- Joins a hanging spray rod to the underside of a drone's motor pod.
- Datum: the pod's flat underside, on the rod's axis; depths are downward.
- Pod: four M3 threads at (±12, ±12). Cooling fins leave a space of 45 x 42 mm.
- Rod: aluminium tube, 18 mm in diameter, its top end 16 mm below the datum. It is never taken out again.
- A hose enters the rod's side from 64 mm down, and needs that part free.
- Load: a 20 N sideways knock at the spray tip, 280 mm down.
- Crop chemicals, vibration, -20 to 50 °C.
- 4,000 a year.

The knock gives 20 N x 280 mm = 5.6 N m at the pod. Just under the flange the tube-shaped body, 24.5 mm outside and 17.5 inside, has about 1,070 mm³, so 5 MPa. Glass-filled nylon carries that easily. It moulds in one shot, where aluminium would need machining.

The flange is 35 mm square and 4 mm thick, and fits between the fins. Four 3.4 mm holes take the screws.

Below it a socket holds the rod over 45 mm and ends at 61 mm, short of the hose. Its bore opens from 18.06 mm at the floor to 18.9 at the mouth. That is the draft the core needs, and the gap fills with adhesive. The rod stops 1 mm short of the floor, where the corner is rounded.

The top is cored out as well, down to a 3 mm web, so no thick lump is left to sink. Hollow corners have a 1.25 mm radius.

The model, in FreeCAD:

```python
"""Rod flange. z points up, and the pod's underside, from which the depths are measured, lies at z = -20."""

import math

import FreeCAD as App
import Part
from FreeCAD import Vector

WALL = 2.5
CORNER = WALL / 2
POD_BOTTOM = -20
ROD_D = 18
ROD_TOP = -36
ROD_SOCKET = -81
ROD_FLOOR, ROD_WEB = ROD_TOP + 1, 3  # the rod stops where the socket's round corner begins
ROD_SCREWS = [(x, y) for x in (-12, 12) for y in (-12, 12)]


def rounded_square(side, radius, z):
    half = side / 2
    straight = half - radius
    middle = straight + radius * math.sqrt(0.5)
    base = Vector(0, 0, z)
    edges = []
    for x, y in [(1, 0), (0, 1), (-1, 0), (0, -1)]:
        out, along = Vector(x, y, 0), Vector(-y, x, 0)
        a = base + out * half - along * straight
        b = base + out * half + along * straight
        c = base + (out + along) * middle
        d = base + out * straight + along * half
        edges += [Part.LineSegment(a, b).toShape(), Part.Arc(b, c, d).toShape()]
    return Part.Wire(edges)


def rod(d, start, end):
    way = Vector(*end) - Vector(*start)
    return Part.makeCylinder(d / 2, way.Length, Vector(*start), way)


def cone(d0, d1, start, end):
    way = Vector(*end) - Vector(*start)
    return Part.makeCone(d0 / 2, d1 / 2, way.Length, Vector(*start), way)


inset = 4 * math.tan(math.radians(2))
flange = Part.makeLoft([
    rounded_square(35 - 2 * inset, 6 - inset, POD_BOTTOM - 4),
    rounded_square(35, 6, POD_BOTTOM),
], True, True)
flange = flange.fuse(cone(24.6, 23, (0, 0, POD_BOTTOM - 1), (0, 0, ROD_SOCKET))).removeSplitter()
flange = flange.cut(cone(17.6, 17, (0, 0, POD_BOTTOM), (0, 0, ROD_FLOOR + ROD_WEB)))
flange = flange.cut(cone(ROD_D + 0.9, ROD_D + 0.06, (0, 0, ROD_SOCKET), (0, 0, ROD_FLOOR)))

# the hollow corners: under the plate, and around both sides of the web
hollow = [Vector(0, 0, z) for z in (POD_BOTTOM - 4, ROD_FLOOR + ROD_WEB, ROD_FLOOR)]
flange = flange.makeFillet(CORNER, [
    e for e in flange.Edges if any((e.CenterOfMass - p).Length < 0.01 for p in hollow)
])
flange = flange.cut([rod(3.4, (x, y, POD_BOTTOM), (x, y, POD_BOTTOM - 4)) for x, y in ROD_SCREWS])

result = flange
Part.show(result)
```
